Needed: a soft lining, 200 a year, for the cuff that ties a patient's lower leg to a powered leg brace. It is worn over trousers or bare skin for an hour at a time, so it must breathe.

x is forward from the middle of the cuff's screw pattern; y runs from the metal bracket's inner face towards the leg.
- The bracket is 66 mm high. It runs along y = 0, turns through a 40 mm inside radius and crosses the front at x = 77.
- Four screw heads, 9.5 mm across and 2.75 mm high, stand out of it at x = ±8, 25 mm above and below mid-height.
- Calf and shin cushion together take up to 120 mm front to back and 110 mm across.
- A 38 mm strap round the outside closes at a buckle 70 mm long, at the rear, centred at y = 50. The leg goes in there.
- Peak force on the leg: 625 N, forward or back.

A 38 mm strap alone would press 625 N into the calf over 38 × 114 mm, about 144 kPa. The lining is 72 mm high, but behind the calf only the strap backs it, and soft fabric spreads the load by no more than about its own 5 mm above and below. So the calf still takes 625 N over 48 × 114 mm, about 114 kPa. Before it is made, the lining needs two backing sheets of 2 mm polypropylene, 66 mm high, sewn to its outside under the strap. One runs from each side of the rear split round the corner to x = -20, heat-bent to fit. Their corners are rounded to 14 mm like the lining's: square ones would stand almost 4 mm past the fabric at the split and dig into the calf. They spread the force over 66 × 114 mm, about 83 kPa, and air still leaves through the fabric's edges. The lining also stands 3 mm past the bracket's edges above and below.

I cut it from 5 mm spacer fabric, which lets air through and bends round the leg without a mould. Closed, it is a ring of 132 × 124 mm outside with 40 mm corners, so it lies flat in the bracket's bend. Inside it leaves 122 × 114 mm for calf and cushion.

The ring is split at the rear with a 4 mm gap. The gap lies under the buckle, so the cuff opens where the leg enters. The ends have 14 mm corners that don't curl or dig in.

Four 11 mm holes let the screw heads sink into the fabric. At 2.75 mm high they stay below its inner face.

The part in build123d (millimetres):

```python
"""Shank cuff pad, drawn closed. The bracket's inner face, the brief's y = 0, is at y = 11 here; z = 0 is at mid-height."""

import math
from build123d import *

WEB_T = 2
CUFFS = {"Thigh": (280, 165, 160, 15, 76, 55), "Shank": (160, 132, 124, 11, 72, 40)}  # place, length, width, forward offset, height, corner
CUFF_TS = {"Thigh": 6, "Shank": 8}
CUFF_GAP = 3
CUFF_SCREWS = [(x, z) for x in (-8, 8) for z in (-25, 25)]
CUFF_PAD_T = 5
Y = Vector(0, 1, 0)
Z = Vector(0, 0, 1)
LOW = (Align.CENTER, Align.CENTER, Align.MIN)
CUT = Mode.SUBTRACT


def polar(r, degrees, *z):
    return (r * math.cos(math.radians(degrees)), r * math.sin(math.radians(degrees)), *z)


def facing(origin, z_dir, x_dir=None):
    return Location(Plane(origin=origin, x_dir=x_dir, z_dir=z_dir))


def track(corners, closed=False):
    """Lines and tangent arcs through corners (x, y) or (x, y, radius)."""
    points, ends = [Vector(c[0], c[1]) for c in corners], []
    for k, corner in enumerate(corners):
        here, radius = points[k], corner[2] if len(corner) > 2 else 0
        if not radius:
            ends.append((here, None, here))
            continue
        back, on = (points[k - 1] - here).normalized(), (points[(k + 1) % len(points)] - here).normalized()
        half = math.radians(back.get_angle(on)) / 2
        crown = here + (back + on).normalized() * (radius / math.sin(half) - radius)
        ends.append((here + back * (radius / math.tan(half)), crown, here + on * (radius / math.tan(half))))
    edges = []
    for k, (start, crown, end) in enumerate(ends):
        if crown is not None:
            edges.append(Edge.make_three_point_arc(start, crown, end))
        if (closed or k + 1 < len(ends)) and (end - ends[(k + 1) % len(ends)][0]).length > 1e-6:
            edges.append(Edge.make_line(end, ends[(k + 1) % len(ends)][0]))
    return edges


def shifted(corners, left, closed=False):
    """The same corners moved to the left of their direction, with their radii grown or shrunk."""
    points, out = [Vector(c[0], c[1]) for c in corners], []
    for k, corner in enumerate(corners):
        before = (points[k] - points[k - 1]).normalized() if k or closed else None
        after = (points[(k + 1) % len(points)] - points[k]).normalized() if closed or k + 1 < len(points) else before
        before = after if before is None else before
        spot = points[k] + Z.cross(before + after) * (left / (1 + before.dot(after)))
        radius = corner[2] - math.copysign(1, before.cross(after).Z) * left if len(corner) > 2 and corner[2] else 0
        out.append((spot.X, spot.Y, max(radius, 0)))
    return out


def outline(corners, plane=Plane.XY):
    face = Face(Wire(track(corners, True)))
    return plane * (face if face.normal_at().Z > 0 else -face)


def band(corners, thickness, plane=Plane.XY):
    """The section of a bent sheet or strap whose outer face runs along corners, with its thickness to the left."""
    return outline([*corners, *shifted(corners, thickness)[::-1]], plane)


def pegs(points, way, d, length, mode=Mode.ADD):
    with Locations(*[facing(p, way) for p in points]):
        Cylinder(d / 2, length, align=LOW, mode=mode)


def drill(points, way, d, depth):
    pegs(points, way, d, depth, CUT)


def strap(corners, thickness, width, end_radius=0):
    """A strap bent about z, centred on z = 0."""
    with BuildPart() as piece:
        extrude(band(corners, thickness), width / 2, both=True)
        if end_radius:
            fillet([e for e in piece.edges().filter_by(GeomType.LINE) if abs(e.length - thickness) < 1e-4], end_radius)
    return piece.part


def cuff_sides(link, grow=0):
    """The outside of a cuff's pad, with x forward and y inward from the link plate: rear, front, near, far, corner."""
    _, length, width, offset, _, corner = CUFFS[link]
    near = CUFF_GAP + CUFF_TS[link]
    return offset - length / 2 - grow, offset + length / 2 + grow, near - grow, near + width + grow, corner + grow


def cuff_rivet():
    """On the thigh strap's outer face, in the middle of the pad's near front corner."""
    _, front, near, _, corner = cuff_sides("Thigh")
    out = Vector(polar(1, -45))
    return Vector(front - corner, near + corner) + out * (corner + WEB_T), out


link = "Shank"

rear, front, near, far, corner = cuff_sides(link)
ring, middle = [(front, far, corner), (rear, far, corner), (rear, near, corner), (front, near, corner)], (near + far) / 2
path = [(front, middle + 10), *ring, (front, middle + 6)] if link == "Thigh" else [(rear, middle - 2), *ring[2:], *ring[:2], (rear, middle + 2)]
with BuildPart() as pad:
    add(strap(path, CUFF_PAD_T, CUFFS[link][4], 14))
    drill([(x, near, z) for x, z in CUFF_SCREWS], Y, 11, CUFF_PAD_T)
    if link == "Thigh":
        seat, out = cuff_rivet()
        drill([seat], -out, 4, 2 * CUFF_PAD_T)

result = pad.part
```
